The lowest cover of a wheeled surgical cart gets the shoes, mops and disinfectant. It hangs from the cover above, and only its front is screwed to the chassis.

Datum: column axis on the floor; y points to the rear, and the cart is symmetrical in x.
- Upper cover: screwed to four posts on the chassis; 3 mm wall, foot at z = 135, bonded to the skirt. Its half outline (x, y, corner radius): (182, −585, 30), (204, −738, 50), (440, −738, 62), (440, 90, 300), (345, 460, 80).
- Chassis plate: 18 mm inside that outline, z = 40 to 100.
- Floor-lock shoes: out to x = ±440 at y = −440 and 90; raised, they lie at z = 35 to 50, and they press down to the floor.
- M4 threaded posts in front end at y = −741.5, at x = ±262 and ±372, z = 84.
- Cooling air enters from below; the cart rolls over door sills.
- Build rate: 40 a year.

A ring about 1.2 m long and 90 mm high, at 40 a year, suits vacuum forming. The tool is simple, and 3 mm ABS stands knocks and bonds to the cover above.

The skirt can't follow the cover's outline directly, because a 3 mm wall inside x = 440 would foul the lock shoes. Its foot therefore stands 8 mm outside the outline and its top 5 mm outside. That lean, 3 mm in 90, is also the draft that frees it from the tool.

It ends 45 mm above the floor, for air and door sills. At the top the sheet turns inward, and the middle is routed out 8 mm inside the outline. That leaves a flange 13 mm wide. The upper cover's wall stands where the rounded edge runs out, so adhesive must fill a wedge of up to 0.7 mm under it.

The top edge is rounded to 8 mm. Four countersunk M4 holes in the toes' fronts meet the posts.

The model, in CadQuery:

```python
"""Base skirt."""

from math import hypot
import cadquery as cq

CLEARANCE = {2: 2.4, 2.5: 2.9, 3: 3.4, 4: 4.5, 5: 5.5, 6: 6.6, 8: 9, 10: 11, 12: 13.5}

BASE_HALF = [(182, -585, 30), (204, -738, 50), (440, -738, 62), (440, 90, 300), (345, 460, 80)]
SKIRT_Z = (45, 135)
COVER_WALL, TRIM, GLUE_LINE = 3, 7, 0.16
SKIRT_BOLT_M, SKIRT_BOLT_LENGTH = 4, 12
SKIRT_BOLT_Y = BASE_HALF[1][1] - 6.9
SKIRT_BOLTS = [(x, 84) for x in (-372, -262, 262, 372)]


def mirrored(half):
    """A whole outline from its half at +x."""
    return [*half, *[(-p[0], *p[1:]) for p in reversed(half)]]


def outline_wire(outline, z=0):
    """A closed outline at height z. A corner's third number is its radius."""
    face = cq.Face.makeFromWires(cq.Wire.makePolygon([cq.Vector(x, y, z) for x, y, _ in outline], close=True))
    for x, y, radius in outline:
        corner = min(face.Vertices(), key=lambda v: hypot(v.X - x, v.Y - y))
        face = face.fillet2D(radius, [corner])
    return face.outerWire()


def inset(outline, by):
    """An anticlockwise outline with its corner radii, moved inward; by may list a distance for each side."""
    out, sides = [], by if isinstance(by, list) else [by] * len(outline)
    for k, (before, (x, y, r), after) in enumerate(zip([outline[-1], *outline], outline, [*outline[1:], outline[0]])):
        a = cq.Vector(x - before[0], y - before[1], 0).normalized()
        b = cq.Vector(after[0] - x, after[1] - y, 0).normalized()
        turn, mean = a.cross(b).z, (sides[k - 1] + sides[k]) / 2
        shift = (b * sides[k - 1] - a * sides[k]) * (1 / turn)
        out.append((x + shift.x, y + shift.y, r - mean if turn > 0 else r + mean))
    return out


BASE_OUTLINE = mirrored(BASE_HALF)


def tub(low, high, z0, z1, edge, wall=0):
    """The solid of a formed cover between two outlines, or with wall its forming tool."""

    def level(z):
        return [tuple(a + (b - a) * (z - z0) / (z1 - z0) for a, b in zip(p, q)) for p, q in zip(low, high)]

    feet, heads = ([cq.Vector(p[0], p[1], 0) for p in outline] for outline in (low, high))
    walls = [
        wall * hypot(1, (b - a).normalized().cross(head - a).z / (z1 - z0))
        for a, b, head in zip(feet, [*feet[1:], feet[0]], heads)
    ]
    wires = [outline_wire(inset(level(z), walls), z) for z in (z0 - TRIM * bool(wall), z1 - wall)]
    body = cq.Workplane(obj=cq.Solid.makeLoft(wires, True))
    return body.faces(">Z").edges().fillet(edge - 0.7 * wall)


def skirt_solid(wall):
    return tub(inset(BASE_OUTLINE, -8), inset(BASE_OUTLINE, -5), SKIRT_Z[0], SKIRT_Z[1] - GLUE_LINE, 8, wall)


opening = cq.Solid.extrudeLinear(outline_wire(inset(BASE_OUTLINE, 8), 100), [], cq.Vector(0, 0, 40))
cover = skirt_solid(0).cut(skirt_solid(COVER_WALL)).cut(cq.Workplane(obj=opening))

# Clearance holes with countersinks
result = (
    cover.copyWorkplane(cq.Workplane("XZ", origin=(0, SKIRT_BOLT_Y, 0)))
    .pushPoints(SKIRT_BOLTS)
    .cskHole(CLEARANCE[SKIRT_BOLT_M], 2.24 * SKIRT_BOLT_M, 90, depth=SKIRT_BOLT_LENGTH)
)
```
